- One of four uprights in the welded pedestal under a robot arm.
- Datum: the top of a 20 mm steel foot plate, 330 × 164. The underside of the pedestal's 20 mm top plate is 540 above it.
- Two uprights share a foot plate, with their middles 230 apart. A cross tube 100 wide and 60 high butts against each upright just under the top plate, and a light brace 40 wide and 20 high joins the pair 360 up.
- Worst load on one upright: 12 kN along it and 750 N sideways at the top, reversing with the arm's moves.
- The top may give no more than 0.1 mm sideways, counted as if it were free.
- Indoors, with coolant splashes. 240 a year.

Stiffness decides this part, not strength. I use square hollow section in S235, which welds readily to the plates, sawn square to 540. At 100 × 100 × 6, less its rounded corners, the second moment is 3.19 million mm⁴, so 750 N at the free top moves it 750 × 540³ / (3 × 210,000 × 3.19 million) = 0.06 mm. An 80 × 80 × 6 tube would give 0.12 and miss the limit; so, just, would 100 × 100 with a 3 mm wall. The 12 kN on 2,194 mm² is only about 5 MPa. A width of 100 also matches the cross tube. There are no holes: everything that meets the leg is welded to it, and it is powder coated with the finished pedestal.

The part in CadQuery (millimetres):

```python
"""Leg."""

import cadquery as cq

BEAM_H = 220
ROBOT_DECK_T = 20
FLOOR_Z = BEAM_H + ROBOT_DECK_T
PEDESTAL_Z = 820
BRIDGE_T = 20
LEG = 100
FOOT_T = 20
LEG_WALL = 6


def hollow_bar(w, h, wall, length):
    outer = cq.Workplane("XY").rect(w, h).extrude(length).edges("|Z").fillet(1.5 * wall)
    inner = (
        cq.Workplane("XY")
        .rect(w - 2 * wall, h - 2 * wall)
        .extrude(length)
        .edges("|Z")
        .fillet(0.5 * wall)
    )
    return outer.cut(inner)


leg = hollow_bar(LEG, LEG, LEG_WALL, PEDESTAL_Z - BRIDGE_T - FLOOR_Z - FOOT_T)

result = leg
```
